Small clips appear to tie the faces of an eight-sided model body together; each crosses one vertical corner. We use 16 on a model, 80 a year.

The two faces make an inside angle of 135° and are silver plastic sheet. Measured from the corner's ridge, cell openings begin 4.4 mm along each face, with a plain strip 5.1 mm high between one row and the next; the clip must lie on that strip. A dark dot begins 9.4 mm from the ridge and must stay visible. The clip carries no working load, but fingers will run along the corner, so it must lie close, have no sharp edge and not peel off. It should look like bare metal.

Real metal is the simplest way to look like metal, so the strap is bare 5052-H32, an aluminium sheet that bends without cracking. It is 0.8 mm thick, so it stands little above the face.

Each leg is 8 mm long: it runs between the cell rows for more bonding area, and stops 1.4 mm before the dot. At 2.5 mm wide it leaves 1.3 mm of silver above and below. The single bend is 45°, with an inside radius equal to the thickness.

The blanks are cut by laser, bent on the brake and tumbled, which takes the edge off for passing fingers. Both legs are the same, so a strap fits either way up.

CAD program (CadQuery, mm):

```python
"""Corner strap. Ties two faces together, between the rows of cells; the bend's radius is its thickness."""

import math
import cadquery as cq

MITRE = 22.5
STRAP_SIZE = (8, 2.5, 0.8)


def polar(radius, angle):
    return radius * math.cos(math.radians(angle)), radius * math.sin(math.radians(angle))


def corner_outline(inner, thick, half):
    """A strip round one of the drum's corners, the corner on the origin and +y outward."""
    (x, y), (dx, dy), rise = polar(half, -MITRE), polar(thick, 90 - MITRE), thick / math.cos(math.radians(MITRE))
    return [(0, inner), (x, inner + y), (x + dx, inner + y + dy), (0, inner + rise), (-x - dx, inner + y + dy), (-x, inner + y)]


leg, wide, thick = STRAP_SIZE
outline = corner_outline(0, thick, leg)
strap = cq.Workplane("XY").polyline(outline).close().extrude(wide / 2, both=True)
for radius, ridge in zip((thick, 2 * thick), (outline[0], outline[3])):
    strap = strap.edges("|Z").edges(cq.selectors.NearestToPointSelector((*ridge, 0))).fillet(radius)

result = strap
```
